Five clean gas lines pass through the 1.2 mm back wall of a control box. At each, a fitting inside must connect to a stainless tube outside. Design the piece that joins them, measured from the wall's inner face and the line's axis.

- Outside: a 316L tube, 6 x 1, butt-welded by an orbital head, which needs room beside the joint. Tube and piece are welded on the bench, then pushed through a 6.6 hole from inside.
- Inside: a push-in fitting with a G1/8 stud 6 long, sealing by an O-ring on a flat face.
- Two M3 studs stand on the wall, 12 above and below the axis, with nuts 5.5 across flats.
- At one place a grommet's rim begins 16.25 from the axis, and a panel's face lies 12 in front of the wall. The fitting's seat must stand in front of that face.
- Nitrogen or pod air, up to 7 bar; bore at least 4, no particles.
- 1,500 a year.

One turned piece replaces a bulkhead fitting and its seals. It is 316L like the tube, so the butt weld joins equal metals, and it can be electropolished to shed fewer particles.

Outside the wall a spigot, 6 across with a 4 mm bore, matches the tube's section. It is 7 long, which keeps the flange away from the welding head and puts the joint 5.8 beyond the wall once fitted.

The flange is 32 across and 3 thick. It takes the two studs in 3.4 holes and stays just inside the 16.25 to the grommet. It holds the line against push, pull and twist without a weld on the polished wall.

The body is 20 long, so the fitting seats 8 in front of the panel's face. At 15 across it leaves 2.6 round the G1/8 thread, and the M3 nuts' corners clear it by 1.3. The thread is tapped 9 deep for the 6 mm stud: the tap's tapered first turns lie beyond the stud, and the O-ring's face closes fully.

CAD program (FreeCAD, mm):

```python
"""Wall boss. Its flange lies on the wall's inner face, z = 0: a G1/8 port inside, and a spigot for the stub's butt weld outside."""

import FreeCAD as App
import Part
from FreeCAD import Vector

TUBE_D, BORE = 6, 4
G18 = 9.73
G18_PITCH = 0.907
BOSS_D, BOSS_L, BOSS_FLANGE, BOSS_FLANGE_T, BOSS_STUD_PITCH = 15, 20, 32, 3, 24
BOSS_SPIGOT = 7
HOSE_PORT = (G18, G18_PITCH, 9, 8.8, 10.5)


def pair(x, y):
    """Two places, below and above the line's axis: y points up the wall."""
    return [(x, -y), (x, y)]


BOSS_HOLES = pair(0, BOSS_STUD_PITCH / 2)


def tapped_port(port, place):
    thread, _, length, core, depth = port
    down = Vector(0, 0, -1)
    room = Part.makeCylinder(thread / 2, length, place, down)
    return room.fuse(Part.makeCylinder(core / 2, depth, place, down))


boss = Part.makeCylinder(BOSS_D / 2, BOSS_L)
rim = [e for e in boss.Edges if abs(e.CenterOfMass.z - BOSS_L) < 0.01]
boss = boss.makeChamfer(0.5, rim)

flange = Part.makeCylinder(BOSS_FLANGE / 2, BOSS_FLANGE_T)
spigot = Part.makeCylinder(TUBE_D / 2, BOSS_SPIGOT, Vector(0, 0, -BOSS_SPIGOT))
boss = boss.multiFuse([flange, spigot]).removeSplitter()

boss = boss.cut(Part.makeCylinder(BORE / 2, BOSS_SPIGOT + BOSS_L, Vector(0, 0, -BOSS_SPIGOT)))
boss = boss.cut(tapped_port(HOSE_PORT, Vector(0, 0, BOSS_L)))
for x, y in BOSS_HOLES:
    boss = boss.cut(Part.makeCylinder(3.4 / 2, BOSS_FLANGE_T + 2, Vector(x, y, -1)))

result = boss.removeSplitter()
Part.show(result)
```
